This beam is the front half of a weight bench's spine. Lengths run rearward from the axis of the front upright.
- Below it, at 0, an upright of 69.85 (across) x 50.8 x 3 mm tube is welded on; above it, a 50.8 mm square socket with a 2 mm wall.
- A 40 mm square post must drop through the socket and the beam into the upright.
- At 368 mm it meets a beam of 69.85 x 50.8 mm tube that falls rearward at 19.6 degrees, with a 3 mm plate welded between the two.
- Hinge posts are welded to its sides, 69.85 mm apart, at 343 mm. A seat latch presses on its top at 132 mm.
- Worst load with the seat in use: 3.9 kN up from the front foot, acting 267 mm ahead of the upright's axis. Nothing may yield.
- Indoor use; 2,000 a year.

The neighbours suggest the same 69.85 x 50.8 mm tube, so I saw it from S235 stock. The rear end is mitred at half the knee angle, 9.8 degrees, and stops 1.5 mm short of the knee's centre to leave room for the plate.

The post needs openings in top and bottom. I mill them 44 mm square, which gives the post 2 mm a side and still lies inside the bores of socket and upright, so their welds land on whole wall. The corners are 5 mm round and clear a sharp-edged post.

The openings set the wall. At their rear edge the foot's push makes 3.9 kN x 289 mm, about 1,127 Nm. With 3 mm the remaining section is near 4,970 mm3, so the stress is 227 MPa against 235. With 2 mm it would be about 320 MPa. The front end runs 41 mm ahead of the axis, leaving 19 mm of whole wall in front of the opening.

CAD program (CadQuery, mm):

```python
"""Level beam."""

import cadquery as cq
from math import atan2, cos, degrees, radians, tan

WIDE, DEEP, TUBE_R = 69.85, 50.8, 4  # frame and foot tube
WALL = 2
UPRIGHT_WALL = 3
BEAM_WALL = UPRIGHT_WALL  # the level beam takes the upright's moment at its windows, and the seat's load from the latch
SHEET = 3.04
PLATE = 4.76
SOLE = 6
FOOT_Z = SOLE + WIDE / 2
REAR_X = 1205
BEAM_Z, NOSE_X, KNEE_X = 329, -41, 368
FLANGE_X = REAR_X - DEEP / 2 - PLATE
SLOPE = degrees(atan2(BEAM_Z - FOOT_Z, FLANGE_X - KNEE_X))
KNEE_GAP = SHEET / 2 / cos(radians(SLOPE / 2))  # a plate in the mitre keeps the walls from folding
WINDOW, WINDOW_R = 44, 5  # passes a 40 mm square post into the upright


def box_tube(w, h, start, end, bevels=(0, 0), wall=WALL, r=TUBE_R):
    """Along X."""
    a, b = (h * tan(radians(angle)) for angle in bevels)
    length = end - start + 2 * h
    profile = cq.Workplane("YZ", origin=(start - h, 0, 0))
    bore = profile.rect(w - 2 * wall, h - 2 * wall).extrude(length).edges("|X").fillet(r - wall)
    tube = profile.rect(w, h).extrude(length).edges("|X").fillet(r).cut(bore)
    ends = (
        cq.Workplane("XZ")
        .polyline([(start - a, -h), (end - b, -h), (end + b, h), (start + a, h)])
        .close()
        .extrude(w, both=True)
    )
    return tube.intersect(ends)


window = cq.Workplane("XY").box(WINDOW, WINDOW, 2 * DEEP).edges("|Z").fillet(WINDOW_R)
beam = box_tube(WIDE, DEEP, NOSE_X, KNEE_X - KNEE_GAP, (0, SLOPE / 2), wall=BEAM_WALL).cut(window)

result = beam
```
